- Function: close each open end of a vent cowl on an electronics box, so that the box can breathe while spray and insects stay out.
- The cowl is 144 mm long and lies level against the box's upright front wall.
- Inside, its section is a segment of a circle: radius 9.9 mm, flat side 17.7 mm high on the wall, 5.5 mm deep at the middle.
- Under the cowl the wall has four vent holes of Ø5 mm, 20 and 40 mm to either side of the cowl's middle.
- No load but wind and splashes; outdoors on a boat.
- Two per boat, so 4 a year.

Air has to pass and drops have to stop, which asks for open-cell foam. A closed-cell plug would seal the box, and its air would then push at the lid seal whenever the sun warms it.

The outline is the cowl's inner section at full size, so no gap is left round the edge and the soft foam takes up small errors of the cowl. Each plug has about 70 mm² of face and the two together 140 mm², against 79 mm² for the four vents. The foam therefore has more area than the holes it serves.

It is 5 mm thick, and the nearest vent begins almost 30 mm from the cowl's end, so the plug covers none of them. It is cut flat from sheet by laser, and contact adhesive holds it.

The model, in FreeCAD:

```python
"""Roll plug."""

import math
import FreeCAD as App
import Part
from FreeCAD import Vector

ROLL_H = 21
ROLL_PROUD = 7
ROLL_WALL = 1.5
ROLL_PLUG_T = 5


def roll_section(wall=0.0):
    """A segment of a circle that stands on the x axis."""
    radius = (ROLL_H**2 / 4 + ROLL_PROUD**2) / (2 * ROLL_PROUD)
    half = math.sqrt((radius - wall)**2 - (ROLL_PROUD - radius)**2)
    start, top, end = Vector(half, 0, 0), Vector(0, ROLL_PROUD - wall, 0), Vector(-half, 0, 0)
    arc = Part.Arc(start, top, end).toShape()
    chord = Part.LineSegment(end, start).toShape()
    return Part.Face(Part.Wire([arc, chord]))


plug = roll_section(ROLL_WALL).extrude(Vector(0, 0, ROLL_PLUG_T))

result = plug
Part.show(result)
```
